This is the tilting housing of a robot's wrist, where the drive turns a right angle from the tilt axis to the hollow tool flange. From the point where the two axes cross, it meets the tilt hub (82 mm spigot, 100 mm flange) on a face 47 mm out to one side, and holds the flange's bearing, 76 mm across, at 52 to 60 mm forward, a front housing with a 95 mm flange at 64 mm, and a 63 mm seal at 27 to 32 mm; the hub's bevel gear is 80 mm across, with teeth reaching to 29.5 mm from the flange axis, and the flange's own gear is 71 mm across. A fixed arm passes 52 mm out on the hub side; the housing holds oil, bears 90 N m about the tilt axis, and is needed 1,000 times a year.

Two bores at right angles in a light, oil-tight body call for an A356 sand casting, with one round core along the flange axis and milled seats.

The side bore is 82 mm wide and 14 mm deep. The bevel's teeth go deeper, so I cut only a ring groove for them, to 28.8 mm from the flange axis. Its inner side slopes at 45 degrees under the teeth, 0.6 mm clear of them. A straight side would break into the rear seal's seat from 29.5 mm forward, in two notches, each up to 9 mm wide, where the seal would have only half its 5 mm width to seal on. With the slope, the metal left inside the groove keeps the seat closed all round up to the seal's front edge at 32 mm, where it is thinnest, at 0.5 mm.

From the front, the bearing's bore stops at 52 mm. Behind it 72.5 mm clears the flange's gear, and 63 mm takes the seal. The wall beside the bearing is about 10 mm. Both mouths have a step for an O-ring.

Twelve M3 screws on a 91 mm circle hold the hub; 90 N m puts 90/0.0455/12 = 165 N on each, which friction carries. Eight more on 88 mm hold the front housing. The outer edges are bevelled and rounded, and an M4 hole takes a mastering gauge.

The part in CadQuery (millimetres):

```python
"""Wrist head."""

import math
import cadquery as cq

DRAFT = 1.5
NIP = 0.2  # a clamp ring bears on its bearing's outer ring, and stands this far off the casting
PITCH = {3: 0.5, 4: 0.7}


def mirrored(half):
    """Corners above the u axis, right to left, and their mirror images."""
    return (*half, *((u, -v, r) for u, v, r in reversed(half)))


def sealed_bore(d, top, gap=0):
    """The mouth of a seat, as points (radius, level), with a step where the closing flange, which stands gap above it, squeezes an O-ring d x 1.5 by 20 %."""
    step = top - (1.2 - gap)
    return (d / 2 + 2, top), (d / 2 + 2, step), (d / 2 + 0.3, step), (d / 2, step - 0.3)


HALF = 51
HEAD_OUTER = 51
HEAD_INNER = 25
HEAD_BACK = 28
HEAD_FRONT = 64
J5_HUB_D = 100
J5_HUB_AT = 47
HEAD_ROOM = 82
HEAD_FLOOR = 33
J6_BEARING = (60, 76, 8)
J6_BEARING_X = 52


def rounded(corners):
    """For each corner (u, v, radius): the point where its arc begins, its middle and its end."""
    arcs = []
    for before, (u, v, r), after in zip((corners[-1], *corners), corners, (*corners[1:], corners[0])):
        tip = cq.Vector(u, v)
        a, b = (cq.Vector(*before[:2]) - tip).normalized(), (cq.Vector(*after[:2]) - tip).normalized()
        half = a.getAngle(b) / 2
        arcs.append((tip + a * (r / math.tan(half)), tip + (a + b).normalized() * (r / math.sin(half) - r), tip + b * (r / math.tan(half))) if r else (tip,))
    return arcs


def outline(plane, corners):
    """A closed wire with rounded corners, drawn on a workplane."""
    arcs = rounded(corners)
    wire = plane.moveTo(arcs[0][0].x, arcs[0][0].y)
    for k, arc in enumerate(arcs):
        if k:
            wire = wire.lineTo(arc[0].x, arc[0].y)
        if len(arc) == 3:
            wire = wire.threePointArc(arc[1], arc[2])
    return wire.close().val()


def tapped(points, d, thread, depth):
    """Tapped holes with a drill point, below the points of a workplane."""
    drill = round(d - PITCH[d] + 0.001, 1)
    hole = (
        cq.Workplane("XZ")
        .polyline([(0, 0), (d / 2, 0), (d / 2, -thread), (drill / 2, -thread), (drill / 2, -depth), (0, -depth - 0.18 * drill)])
        .close()
        .revolve(360, (0, 0, 0), (0, 1, 0))
        .val()
    )
    return points.eachpoint(lambda loc: hole.moved(loc), useLocalCoordinates=True)


# The housing, with a degree of draft on its back
housing = cq.Workplane(obj=cq.Solid.makeLoft(
    [outline(cq.Workplane("YZ", origin=(x, 0, 0)),
             mirrored(((top, half - 27, 14), (top - 26, half - 2, 14), (-HEAD_OUTER + 1, half, 0))))
     for x, top, half in ((HEAD_BACK - 1.6, 36, 38), (HEAD_BACK + 6, 42, 44), (HEAD_BACK + 12, 43, 45), (HEAD_BACK + 15, 48, 50),
                          (HEAD_FRONT + 3.5, 48, 50))],
    True,
))
back = HEAD_BACK - 1.6
lean = (
    cq.Workplane("XY")
    .polyline([(back + 0.1, -HEAD_OUTER), (back + 150 * math.tan(math.radians(1)), 150 - HEAD_OUTER),
               (back - 9, 150 - HEAD_OUTER), (back - 9, -HEAD_OUTER)])
    .close()
    .extrude(60, both=True)
)

# The drafted flange round the J5 hub
flange_wires = []
for level in (HEAD_INNER, HEAD_OUTER):
    inset = (HEAD_OUTER - level) * math.tan(math.radians(DRAFT))
    flange_wires.append(outline(
        cq.Workplane("XZ", origin=(0, -level, 0)),
        mirrored(((HEAD_FRONT + 4.5 - inset, HALF - inset, 2.8 - inset), (-HALF + inset, HALF - inset, HALF - 1 - inset))),
    ))
flange = cq.Workplane(obj=cq.Solid.makeLoft(flange_wires, True)).faces(">Y").edges().fillet(2)

front = cq.Workplane("YZ", origin=(HEAD_FRONT, 0, 0)).rect(140, 140).extrude(10)

# A groove for the bevel's teeth; its inner side slopes under them, as a straight one would break into the rear seal's seat
TOOTH_GROOVE = ((HEAD_ROOM / 2 - 0.25, HEAD_FLOOR), (HEAD_ROOM / 2 - 0.25, 28.8), (35.4, 28.8), (32.2, 32), (32.2, HEAD_FLOOR))

j5_section = [
    (0, HEAD_OUTER + 1), (J5_HUB_D / 2 + 3, HEAD_OUTER + 1), (J5_HUB_D / 2 + 3, J5_HUB_AT),
    *sealed_bore(HEAD_ROOM, J5_HUB_AT), (HEAD_ROOM / 2, HEAD_FLOOR),
    *TOOTH_GROOVE, (0, HEAD_FLOOR),
]
j5_room = cq.Workplane("XY").polyline([(r, -level) for r, level in j5_section]).close().revolve(360, (0, 0, 0), (0, 1, 0))

j6_section = [
    (0, HEAD_FRONT), *sealed_bore(J6_BEARING[1], HEAD_FRONT, NIP), (J6_BEARING[1] / 2, J6_BEARING_X),
    (72.5 / 2, J6_BEARING_X), (72.5 / 2, HEAD_BACK + 4.5),
    (63 / 2, HEAD_BACK + 4.5), (63 / 2, HEAD_BACK - 2), (0, HEAD_BACK - 2),
]
j6_room = cq.Workplane("XY").polyline([(x, r) for r, x in j6_section]).close().revolve(360, (0, 0, 0), (1, 0, 0))

head_screws = tapped(cq.Workplane("XZ", origin=(0, -J5_HUB_AT, 0)).polarArray(91 / 2, 15, 360, 12), 3, 7, 8)
j6_housing_screws = tapped(cq.Workplane("YZ", origin=(HEAD_FRONT, 0, 0)).polarArray(88 / 2, 22.5, 360, 8), 3, 8, 9)
gauge_hole = tapped(cq.Workplane("XY", origin=(0, 0, HALF)).pushPoints([(HEAD_BACK, -33)]), 4, 7, 9)  # for the mastering gauge

result = (
    housing.cut(lean)
    .union(flange)
    .cut(front)
    .cut(j5_room)
    .cut(j6_room)
    .cut(head_screws)
    .cut(j6_housing_screws)
    .cut(gauge_hole)
)
```
